A spray drone carries 50 L of salty fire retardant under its batteries. This is the vessel.

1. Datum: the ground below the aircraft's centre; x rearward, z up, in mm.
2. Room: x ±350, y ±285, z 300 to 660. Legs pass at (±165, ±274).
3. It hangs on two level rails at z = 626, whose inner edges are at y = ±156. Between the side plates above them are 352 mm.
4. A battery floor lies at z = 660, with 3.5 mm pads below it. Its ends, 2 mm thick, are bent down to z = 604, with 382 mm between them. Two 12 mm tubes cross below it from side to side, at x = ±152, z = 643.
5. Necks that stand out 22 mm from their seats, with 62 mm spigots, go in at three places: the bottom at (0, 0, 312); the front at (−246, 0, 553), tilted 35° forward; and the rear at (252, 0, 629). A 16 mm vent goes on top at (102, 87).
6. Pumps and pipes hang from a level underside at z = 356, up to 130 mm from the tank's axis.
7. A hard landing gives 5.4 g when full.
8. No fastener may pierce it.
9. 120 a year.

The vessel is closed, large and salty inside, and 120 a year will not pay for a blow mould. It is rotationally moulded in HDPE with 3 mm walls, which also lets the necks be welded in.

The body is a round bowl, about 540 mm across, which holds the most for its wall and passes between the legs. A narrower crown rises between the rails, and above it a head 348 mm wide rests on them. Full, and with its pumps and pipes, the tank weighs about 55 kg. In a hard landing 55 kg × 5.4 g = 2.9 kN presses on about 6,200 mm², or 0.47 MPa, which HDPE bears easily. How far the ledges bend is to be tested.

The mould parts into a left and a right half. The head's ledges run sideways, so they pull free.

A sump drops from the level floor to the outlet at z = 312. A tower at the rear lifts the filling neck close to the tank's top, so all 50 L can be poured in. The vent's seat, at 656.6, is higher still and lets the air out.

The model, in CadQuery:

```python
"""Tank."""

from math import cos, radians, sin
import cadquery as cq

quad = lambda x, y: [(x, y), (-x, y), (-x, -y), (x, -y)]
TRAY_TOP = 662
TRAY_T = 1.9
TRAY_WINDOWS = quad(102, 87)
TANK_X, TANK_WALL, TANK_FLOOR, SUMP_Z, TANK_WAIST = -15, 3, 356, 312, 505
LEDGE_Z = 626
PAD_SEATED = 3.5
TANK_TOP = TRAY_TOP - TRAY_T - PAD_SEATED
TANK_BOWL = [(0, TANK_FLOOR, 0), (176, TANK_FLOOR, 20), (247, 418, 70), (265, 478, 80), (264, 520, 30), (271, 534, 20), (271, 552, 14), (140, 620, 0), (0, 620, 0)]
TANK_SUMP, BOWL_BLEND = [(0, SUMP_Z, 0), (46, SUMP_Z, 8), (100, 366, 0), (0, 366, 0)], 12
TANK_CROWN, TANK_CROWN_R, CROWN_TOP, TANK_HEAD, TANK_HEAD_R, TANK_EDGE_R, TANK_BLEND = (378, 305), 70, 633, (286, 348), 24, 6, 3
TANK_NOSE = [(180, 0, (250, 420), (318, 500)), (125, 0, (212, 420), (236, 500)), (235, 0, (212, 420), (236, 500)), (0, 0, (-150, 420), (-150, 500))]
FILLER_AT, FILLER_TILT = (-246, 0, 553), radians(35)
TOWER_X, TOWER_W, TOWER_TOP = 252, 96, 629
TANK_TOWER = [(0, TOWER_X, (-20, 500), (TOWER_W / 2, 585)), *[(a, TOWER_X, (TOWER_W / 2, 500), (TOWER_W / 2, TOWER_TOP)) for a in (0, 90, 180, 270)]]
VENT_AT, VENT_D = TRAY_WINDOWS[0], 16  # the vent's seat lies above the rear neck's lip
NECK_SPIGOT = 62
UP = (True, True, False)


def ray(angle, length=1.0):
    return cq.Vector(length * cos(radians(angle)), length * sin(radians(angle)), 0)


FILLER = cq.Plane(FILLER_AT, (cos(FILLER_TILT), 0, sin(FILLER_TILT)), (-sin(FILLER_TILT), 0, cos(FILLER_TILT)))
TOP_FILLER = cq.Plane((TOWER_X, 0, TOWER_TOP), (1, 0, 0), (0, 0, 1))
OUTLET = cq.Plane((0, 0, SUMP_Z), (1, 0, 0), (0, 0, -1))
NECKS = [FILLER, OUTLET, TOP_FILLER]


def faceted(facets, bottom, top, rounding, inset):
    """A convex body of flat facets with rounded edges; inset gives its inside."""
    body = cq.Workplane("XY", origin=(0, 0, bottom)).box(800, 800, top - rounding - bottom, centered=UP)
    for heading, x, (d0, z0), (d1, z1) in facets:
        normal = (ray(heading, z1 - z0) + cq.Vector(0, 0, d0 - d1)).normalized()
        facet = cq.Plane(ray(heading, d0) + cq.Vector(x, 0, z0) - normal * rounding, normal=normal)
        body = body.cut(cq.Workplane(facet).box(4000, 4000, 2000, centered=UP))
    skin = body.solids().shell(rounding - inset).solids().val().outerShell()
    return cq.Workplane(obj=cq.Solid.makeSolid(skin))


def rounded_bowl(rows, inset):
    """Rows (radius, height, rounding), moved in by inset and revolved."""
    corners = [cq.Vector(r, z, 0) for r, z, _ in rows]
    normals = [cq.Vector(a.y - b.y, b.x - a.x, 0).normalized() for a, b in zip(corners, corners[1:])]
    moved = [p + (m + n) * (inset / (1 + m.dot(n))) for p, m, n in zip(corners, normals[:1] + normals, normals + normals[-1:])]
    outline = cq.Sketch().polygon([*moved, moved[0]])
    for corner, (_, _, rounding) in zip(moved, rows):
        if rounding:
            nearest = cq.selectors.NearestToPointSelector(corner.toTuple())
            outline = outline.reset().vertices(nearest).fillet(rounding - inset)
    return cq.Workplane("XZ").placeSketch(outline.reset()).revolve(360, (0, 0, 0), (0, 1, 0))


def rounded_block(size, corner, bottom, top, inset):
    outline = cq.Sketch().rect(size[0] - 2 * inset, size[1] - 2 * inset).vertices().fillet(corner - inset).reset()
    return (
        cq.Workplane("XY", origin=(0, 0, bottom + inset))
        .placeSketch(outline)
        .extrude(top - bottom - 2 * inset)
        .faces("|Z")
        .edges()
        .fillet(TANK_EDGE_R - inset)
    )


def blended(body, bulge, radius):
    """Joins bulge to body and fillets the edges where they meet."""
    old = cq.Compound.makeCompound(body.edges().vals() + bulge.edges().vals())
    middle = lambda edge: edge.positionAt(0.5)
    return (
        body.union(bulge)
        .edges()
        .filter(lambda e: cq.Vertex.makeVertex(*middle(e).toTuple()).distance(old) > 0.01)
        .sort(lambda e: (middle(e).y, middle(e).x))
        .fillet(radius)
    )


def tank_body(inset):
    body = rounded_bowl(TANK_BOWL, inset).translate((TANK_X, 0, 0))
    body = blended(body, faceted(TANK_NOSE, 440, 580, 16, inset), BOWL_BLEND + inset)
    body = body.cut(cq.Workplane(FILLER).workplane(offset=-inset).box(4000, 4000, 2000, centered=UP))
    body = body.faces(cq.selectors.ParallelDirSelector(FILLER.zDir)).edges().fillet(8 - inset)
    body = blended(body, rounded_bowl(TANK_SUMP, inset), BOWL_BLEND + inset)
    crown = rounded_block(TANK_CROWN, TANK_CROWN_R, TANK_WAIST + 30, CROWN_TOP, inset)
    head = rounded_block(TANK_HEAD, TANK_HEAD_R, LEDGE_Z, TANK_TOP, inset)
    for bulge in (crown, head, faceted(TANK_TOWER, TANK_WAIST, TOWER_TOP, 8, inset)):
        body = blended(body, bulge, TANK_BLEND + inset)
    return body


tank = tank_body(0).cut(tank_body(TANK_WALL))
for neck in NECKS:
    tank = tank.cut(cq.Workplane(neck).cylinder(4 * TANK_WALL, NECK_SPIGOT / 2))
tank = tank.cut(cq.Workplane("XY", origin=(*VENT_AT, TANK_TOP)).cylinder(4 * TANK_WALL, VENT_D / 2))

result = tank
```
